Design the live contact of a mains outlet, for C13 pins (4 × 2 mm) and C19 pins (6 × 2 mm), at up to 16 A and 208 V. The datum is the back of the outlet's cavity, on the pin's axis.

- The pin comes in from the outlet's face, 21.5 above. The cavity is 5 mm wide across the pin's 2 mm side.
- A ledge in the cavity has its underside 8.85 above the datum and starts 3.6 from the axis, along the pin's wide side.
- A circuit board lies 5.3 below the datum and is 1.6 thick. Its 5.4 × 1.1 slot is centred 1.75 to one side of the axis.
- On the other side an earthed strip lies level with the datum, its edge 2.95 from the axis. Keep 2.5 mm from it.
- An insulating cover lies between the cavity and the board, from 0.8 to 2.3 below the datum. The contact passes through its 6.4 × 1 slot, which is in line with the board's.

Plugging and unplugging load the contact with up to 20 N each way. 144,000 a year.

Two spring leaves grip the pin's flat sides. They are 6 mm wide, to cover the larger pin, and about 1.6 mm apart at the throat, so a 2 mm pin opens each by some 0.2 mm. I expect about 10 N a leaf, to be tested. The tips flare by 30° to lead the pin in.

C260 brass, 0.7 mm, is springy and conducts well. At 144,000 a year it comes off a progressive die and is tin plated for soldering.

A web joins the leaves on one side and fits under the ledge with 0.15 mm of play, so the solder doesn't take a hard pull alone. One leaf runs down to a shoulder that rests on the board and takes the push. Its 4.6 mm tail goes through the slot, with clipped corners to find it. That is 3.2 mm², or 5 A/mm² at 16 A.

The web and the other leaf end 2.8 mm above the datum, which leaves 2.9 mm to the earthed strip.

The part in OpenSCAD (millimetres):

```openscad
// Line contact.

$fn = 96;

FACE_Z = 53.3;
WALL = 1.5;
WELL_DEPTH = 20;  // C19
BACK_Z = FACE_Z - WELL_DEPTH - WALL;
STRIP = 0.7;
STRIP_R = 1;
LEAF_W = 6;
LEAF_Y = 1.75;
LEAF_GAP = 0.4;
WEB_Z = 2.8;  // the web stands 2.8 above the earthed strip
WEB_H = 5.9;
LEAF_ROOT = 9.5;
LEAF_L = 6;
LEAF_IN = 6;
LIP_L = 1.5;
LIP_OUT = 30;
TAIL_W = 4.6;
TAIL_L = 3;
TAIL_POINT = 0.6;
RAIL_T = 0.8;
RAIL_Z = BACK_Z - RAIL_T;
COVER_POST = 3;
OUTLET_BOARD_Z = RAIL_Z - WALL - COVER_POST;  // its face toward the outlets
LINE_SHOULDER = OUTLET_BOARD_Z - BACK_Z;
eps = 0.01;

function unit(v) = v / norm(v);
function normal(d) = [-d.y, d.x];

// points of the middle line with its bends, each with its normal
function middle_line(path, r) =
    let (last = len(path) - 1)
    [
        [path[0], normal(unit(path[1] - path[0]))],
        for (i = [1 : last - 1])
            let (
                a = unit(path[i] - path[i - 1]),
                b = unit(path[i + 1] - path[i]),
                turn = atan2(cross(a, b), a * b),
                setback = r * tan(abs(turn) / 2),
                centre = path[i] - a * setback + normal(a) * r * sign(turn),
                steps = ceil(abs(turn) / 360 * $fn)
            )
            for (k = [0 : steps])
                let (
                    t = turn * k / steps,
                    n = normal(a) * cos(t) - a * sin(t)
                )
                [centre - n * r * sign(turn), n],
        [path[last], normal(unit(path[last] - path[last - 1]))]
    ];

// Sheet that is bent along its middle line.
module folded(width, path, t = STRIP, r = STRIP_R) {
    middle = middle_line(path, r + t / 2);
    left = [for (m = middle) m[0] + m[1] * t / 2];
    right = [for (i = [len(middle) - 1 : -1 : 0]) middle[i][0] - middle[i][1] * t / 2];
    linear_extrude(width)
        polygon(concat(left, right));
}

// A tail that hangs from its shoulder, with the corners cut off its tip.
module tail_outline(shoulder, length, point, width = TAIL_W) {
    half = [
        [width / 2, shoulder + eps],
        [width / 2, shoulder - length + point],
        [width / 2 - point, shoulder - length]
    ];
    polygon(concat(half, [for (i = [len(half) - 1 : -1 : 0]) [-half[i].x, half[i].y]]));
}

// Two leaves on a web, 1.63 apart at the throat, press a pin of 2 with 10 N;
// the leaf on one side runs on to a shoulder and a tail.
module contact(side, shoulder, length, point) {
    throat = [LEAF_Y - LEAF_L * sin(LEAF_IN), LEAF_ROOT + LEAF_L * cos(LEAF_IN)];
    lip = throat + [sin(LIP_OUT), cos(LIP_OUT)] * LIP_L;
    leaf = [[LEAF_Y, LEAF_ROOT], throat, lip];
    edge = LEAF_W / 2;
    web = LEAF_W / 2 + LEAF_GAP + STRIP_R + STRIP / 2;

    translate([0, 0, WEB_Z])
        folded(WEB_H, [[edge - eps, -LEAF_Y], [web, -LEAF_Y], [web, LEAF_Y], [edge - eps, LEAF_Y]]);

    for (leg = [[side, shoulder], [-side, WEB_Z]])
        translate([-LEAF_W / 2, 0, 0])
            rotate([90, 0, 90])
                folded(LEAF_W, [for (p = concat([[LEAF_Y, leg[1]]], leaf)) [leg[0] * p.x, p.y]]);

    // blade
    translate([0, side * LEAF_Y, 0])
        rotate([90, 0, 0])
            linear_extrude(STRIP, center = true)
                tail_outline(shoulder, length, point);
}

contact(-1, LINE_SHOULDER, TAIL_L, TAIL_POINT);
```
